A robot vacuum's lidar spins inside a closed round window on the deck, and this piece closes the top of that window for good. Measured from the window's axis and upward from its top edge, the edge is a polycarbonate ring, 36.7 mm inside and 39.4 mm outside. The spinning head inside is 33 mm across, turns at 360 rpm and rises 2.3 mm above the edge; nothing may touch it, even when somebody leans on the cap with a flat hand and 100 N. Stay within 10 mm above the edge and 46 mm across. It lives indoors, among dust and damp cloths, and we need 100,000 a year.

The window is polycarbonate, so the cap is moulded in the same plastic and can be welded to it without screws or glue.

A short spigot, 36.6 mm across and 1 mm deep, centres the cap in the ring. Its brim is 42 mm across, so it covers the ring and hides the weld.

The underside lies 3.3 mm above the edge, which leaves 1 mm over the head. The top is 2.2 mm thick, and 1.8 mm in a shallow dish. Taken as a freely supported plate 1.8 mm thick, with the hand's load spread over it, the stress is 3 x 3.37 x 100 / (8π x 1.8²), or 12 MPa, far below the 60 MPa or so that polycarbonate stands. It sags about 0.45 mm, less than half the gap. The upper edge is rounded by 1.6 mm.

The model, in build123d:

```python
"""Turret cap. z is the height above the floor, on the window's axis; the window's top edge lies at z = BRIM_Z."""

from build123d import *

WALL = 2.2
HEIGHT = 95
TURRET_D = 42
CAP_D = 38
WINDOW_D = 39.6
BRIM_Z = 89.5
CAP_DISH = (31, 0.4)

r, inner, (dish_d, dish) = CAP_D / 2, WINDOW_D / 2 - 1.6, CAP_DISH
with BuildPart() as cap:
    with BuildSketch(Plane.XZ) as section:
        Polygon((0, HEIGHT - dish), (dish_d / 2 - 3, HEIGHT - dish), (dish_d / 2, HEIGHT), (r, HEIGHT), (r + 0.1, BRIM_Z + 2.6), (TURRET_D / 2 - 0.2, BRIM_Z + 2), (TURRET_D / 2, BRIM_Z), (inner + 0.1, BRIM_Z),
                (inner + 0.1, BRIM_Z - 1), (inner - 0.9, BRIM_Z - 1), (inner - 1, HEIGHT - WALL), (0, HEIGHT - WALL), align=None)
        fillet([v for v in section.vertices() if v.X == r], 1.6)
    revolve()

result = cap.part
```
